- Job: the middle frame of a small servo motor. It joins the front flange to the rear housing, holds the stator and leads its heat away.
- Datum: front seam and shaft axis. The rear seam is 145.5 mm behind.
- Front flange: 54 mm square, spigot 46.98 mm × 4 mm. Rear housing: the same square, spigot 47.98 mm × 4 mm. An O-ring of 1 mm cord lies round each spigot and needs 10 to 30% squeeze.
- Stator: steel ring, 48.09 mm outside, 75 mm long, entered from the rear. Its front end must stop at 22.5 mm.
- Four M3 tie screws run the full length at (±24.2, ±14.4).
- M4 mounting screws at (±22.3, ±22.3) need a 9 mm wide way for head, washer and driver.
- Torque 4 Nm, with the parts up to 100 K warmer than at assembly. Oil mist and water outside.
- 10,000 a year.

The tie screws decide the process. Drilling 3.4 mm holes 145.5 mm deep is slow, so I extrude the section in 6063-T6 with the ports in it. There are eight ports, alike on all four sides, so any quarter turn fits; four are used. A groove in each corner, with a 5 mm radius, gives the mounting screws their way.

The sawn length is bored 47 mm at the front and 48 mm from 22.5 mm back. The step between them stops the stator. The ring is shrunk in with 0.09 mm of interference. At 100 K warmer the aluminium outgrows the steel by 11 × 10⁻⁶ × 48 × 100 = 0.05 mm, so 0.04 mm of grip remains.

The wall is 3 mm at the flats and 2.8 mm behind the corner grooves. Each end has a recess 0.8 mm deep, which squeezes the 1 mm cord by 20% when the faces meet. At the ports the wall falls to 1.1 mm.

The model, in OpenSCAD:

```openscad
// Housing.

$fn = 96;

SEAM = 154;
FRONT_SEAM = 8.5;
STACK_AT = 31;
SIDE = 54;
FLAT = 17.5;
GROOVE_R = 5;
FRONT_BORE = 47;
BORE = 48;
CORD_DEPTH = 0.8;
CORD_WIDTH = 1.4;
TIE_X = 24.2;
TIE_Y = 14.4;
M3_CLEAR = 3.4;
eps = 0.01;

function corners(x, y) = [[x, y], [-x, y], [-x, -y], [x, -y]];

TIES = corners(TIE_X, TIE_Y);
PORTS = concat(TIES, corners(TIE_Y, TIE_X));  // the extrusion is alike on all four sides
HOUSING_L = SEAM - FRONT_SEAM;
HOUSING_BORE = [
    [FRONT_BORE / 2 + CORD_WIDTH, -eps],
    [FRONT_BORE / 2 + CORD_WIDTH, CORD_DEPTH],
    [FRONT_BORE / 2, CORD_DEPTH],
    [FRONT_BORE / 2, STACK_AT - FRONT_SEAM],
    [BORE / 2, STACK_AT - FRONT_SEAM],
    [BORE / 2, HOUSING_L - CORD_DEPTH - 0.7],
    [BORE / 2 + 0.2, HOUSING_L - CORD_DEPTH],
    [BORE / 2 + CORD_WIDTH, HOUSING_L - CORD_DEPTH],
    [BORE / 2 + CORD_WIDTH, HOUSING_L + eps]
];

// An outline of [radius, z] turned about z, closed along the axis.
module filled(outline) {
    rotate_extrude()
        polygon(concat(
            [[0, outline[0][1]]],
            outline,
            [[0, outline[len(outline) - 1][1]]]
        ));
}

module holes(places, d, z0, z1) {
    for (p = places)
        translate([p[0], p[1], z0 - eps])
            cylinder(d = d, h = z1 - z0 + 2 * eps);
}

// One in each corner, in line with the mounting screws.
module corner_grooves() {
    for (p = corners(FLAT + 10, FLAT + 10))
        translate(p)
            offset(r = GROOVE_R)
                square(20 - 2 * GROOVE_R, center = true);
}

module housing_outline() {
    offset(r = 0.6) offset(delta = -0.6)
        difference() {
            square(SIDE, center = true);
            corner_grooves();
        }
}

difference() {
    linear_extrude(HOUSING_L) housing_outline();
    filled(HOUSING_BORE);
    holes(PORTS, M3_CLEAR, 0, HOUSING_L);
}
```
